The front electronics of a farm drone need a weather cover that also carries three sensors. Take x forward from the aircraft's centre and heights from the frame's top face. The frame offers M3 threads at x = 126, y = ±124 and x = 236, y = ±92. A 54 × 104 mm board centred at x = 220 needs 40 mm of height with its leads. Two satellite antennas with 57 mm bases stand at x = 174, y = ±125, 49 mm up, and a 68 × 66 mm radar looks upwards from x = 286, 29 mm up; each has an M12 stud. The hopper's wall reaches x = 109 behind, the frame's top reaches y = ±175 at the sides, and a lower nose cover, its rim level with the frame's top, ends at x = 338. Behind x = 190 the nose cover's sides, at y = ±106, stand 2 to 5 mm clear of the frame. Sun, rain and hosing are daily, and 8,000 are made a year.

ASA keeps its colour and toughness in sunlight, which ABS doesn't, and it moulds well in a shell this size. The wall is 2 mm. All sides lean inwards as they rise to 59 mm above the frame, so the shell releases upwards without slides and sheds water.

The two antennas stand on round pedestals blended into the shoulders, and the radar on a flat seat in the nose. Each seat has a 12.5 mm hole for its stud, nutted from inside before the hood goes on. The back begins at x = 113 and leans forward, clear of the hopper.

At the four frame threads, 7 mm wells run down through the shell to 2.5 mm floors. Short M3 screws then clamp right at the frame, and the tall walls aren't squeezed.

A rim laid bare on the frame and the nose cover would let hosing in over the board, and open wells would hold water over their screws. So the rim stands 1.4 mm above both, for a 2 mm closed-cell EPDM foam gasket. Only the feet of the wells reach the frame, and they stop the gasket's squeeze at 1.4 mm. A soft 9 mm rubber plug closes each well, pushed in to the low edge of its mouth, where the well is about 8 mm wide. Water can also rise through the two slots between the nose cover's sides and the frame, and at the back corners the rim crosses them with nothing beneath it for about 14 mm. The gasket therefore has a tongue that covers each slot from the back rim to x = 195, 5 mm past the slot's end. Foam alone would sag away from the rim at those corners, so a 0.3 mm stainless steel strip backs the tongue, glued down on the frame and on the nose cover's rim.

CAD program (build123d, mm):

```python
"""Hood. Z = 0 is 23 mm below the frame's top face, which lies at FRAME_TOP."""

import math
from functools import cache
from build123d import *

UP, DOWN = (0, 0, 1), (0, 0, -1)
SIDES = (1, -1)
DRAFT = 1.0
WALL = 2.0  # covers and housings
M3_CLEAR = 3.4
FRAME_H = 46
COVER_POSTS = [(126, 124), (236, 92)]
STUD_CLEAR = 12.5
GASKET_GAP = 1.4  # under the rim, for 2 mm foam
HOOD_LEVELS = [
    (FRAME_H / 2 + GASKET_GAP, [(338, 48, 24), (252, 106, 30), (216, 172, 26), (113, 174, 10)]),
    (39, [(324, 44, 24), (246, 100, 30), (213, 169, 28), (114, 171, 12)]),
    (57, [(298, 38, 22), (236, 88, 30), (206, 148, 30), (116, 151, 16)]),
    (73, [(254, 30, 20), (219, 68, 30), (190, 102, 26), (120, 105, 20)]),
    (82, [(204, 20, 12), (189, 42, 14), (170, 58, 14), (130, 60, 16)])]
RTK_X = 174
RTK_Y = 125
RTK_Z = 72
RTK_BASE_D = 57
UPWARD_X = 286
UPWARD_L = 68
UPWARD_W = 66
UPWARD_Z = 52
WELL_D, WELL_FLOOR = 7, 2.5


def tan(degrees):
    return math.tan(math.radians(degrees))


FRAME_TOP = FRAME_H / 2


def both(half):
    return half + [(x, -y, r) for x, y, r in reversed(half)]


def oblong(length, width, radius, x=0, y=0):
    return [(x + a * length / 2, y + b * width / 2, radius) for a, b in ((1, 1), (-1, 1), (-1, -1), (1, -1))]


def outline(corners, inset=0, z=0, at=Location()):
    """The sketch of an outline, drawn in by inset, at height z of a place."""
    points, arcs = [Vector(x, y, z) for x, y, _ in corners], []
    for k, (point, (_, _, radius)) in enumerate(zip(points, corners)):
        before, after = (point - points[k - 1]).normalized(), (points[(k + 1) % len(points)] - point).normalized()
        turn = math.atan2(before.cross(after).Z, before.dot(after))
        inward = Vector(UP).cross(before + after).normalized()
        point = point + inward * (inset / math.cos(turn / 2))
        radius = max(radius - math.copysign(1, turn) * inset, 0.3) if radius else 0
        reach = radius * abs(math.tan(turn / 2))
        arcs.append((point - before * reach, point + inward * math.copysign(radius / math.cos(turn / 2) - radius, turn), point + after * reach))
    edges = []
    for k, arc in enumerate(arcs):
        edges += [Edge.make_line(arcs[k - 1][2], arc[0])] + ([Edge.make_three_point_arc(*arc)] if corners[k][2] else [])
    return Face(Wire(edges)).moved(at)


def lofted(corners, levels, at=Location(), mode=Mode.ADD):
    """An outline carried through levels (z, inset)."""
    loft([outline(corners, inset, z, at) for z, inset in levels], ruled=True, mode=mode)


def turned(profile, at=(0, 0, 0), along=UP, mode=Mode.ADD):
    plane = Plane(at, z_dir=along)
    sketch = Face(Wire.make_polygon([plane.from_local_coords((r, 0, z)) for r, z in profile]))
    return revolve(sketch, Axis(at, along), mode=mode)


def boss(at, along, d, length, draft=DRAFT, mode=Mode.ADD):
    turned([(0, 0), (d / 2, 0), (d / 2 - length * tan(draft), length), (0, length)], at, along, mode)


def bore(at, along, d, depth, draft=0):
    boss(at, along, d, depth, draft, Mode.SUBTRACT)


def hollowed(outer, room, wells, rim, along, height):
    """A cover: its outer body less its room, with a screw well rising from the rim at each place."""
    with BuildPart() as inside:
        add(room)
        for x, y in wells:
            boss((x, y, rim), along, WELL_D + 2 * WALL, height, -DRAFT, Mode.SUBTRACT)
    add(outer)
    add(inside.part, mode=Mode.SUBTRACT)
    for x, y in wells:
        bore((x, y, rim + along[2] * WELL_FLOOR), along, WELL_D, height, -DRAFT)
        bore((x, y, rim), along, M3_CLEAR, WELL_FLOOR)


def pairs(places):
    return [(x, s * y) for x, y in places for s in SIDES]


@cache
def hood_body(wall):
    """The hood's outer body, or with a wall its room."""
    radar = oblong(UPWARD_L + 2, UPWARD_W + 2, 9, UPWARD_X)
    sinks = (0.5, 0.35, 0.7, 0.95, 1)
    insets = (0.9, 1, 0.9, 0.9, 0.9)
    with BuildPart() as body:
        loft([outline(both(half), wall * inset, z - wall * sink) for (z, half), inset, sink in zip(HOOD_LEVELS, insets, sinks)])
        for s in SIDES:  # antenna pedestals
            turned([(0, 34), (40 - wall, 34), (RTK_BASE_D / 2 + 1 - 0.8 * wall, RTK_Z - wall), (0, RTK_Z - wall)], (RTK_X, s * RTK_Y, 0))
            boss((RTK_X, s * RTK_Y, RTK_Z - wall), UP, RTK_BASE_D + 4 + wall, 20, -30, Mode.SUBTRACT)
        lofted(radar, [(27 - wall, wall - 2), (UPWARD_Z - wall, wall)])
        lofted(radar, [(UPWARD_Z - wall, -1 - wall), (90, -4 - wall)], mode=Mode.SUBTRACT)
    return body.part


HOOD_STUDS = [*[(RTK_X, s * RTK_Y, RTK_Z) for s in SIDES], (UPWARD_X, 0, UPWARD_Z)]

with BuildPart() as hood:
    for x, y in pairs(COVER_POSTS):  # feet that limit the gasket's squeeze
        boss((x, y, FRAME_TOP), UP, WELL_D + 2 * WALL, WELL_FLOOR, -DRAFT)
    hollowed(hood_body(0), hood_body(WALL), pairs(COVER_POSTS), FRAME_TOP, UP, 60)
    for stud in HOOD_STUDS:
        bore(stud, DOWN, STUD_CLEAR, WALL + 1)

result = hood.part
```
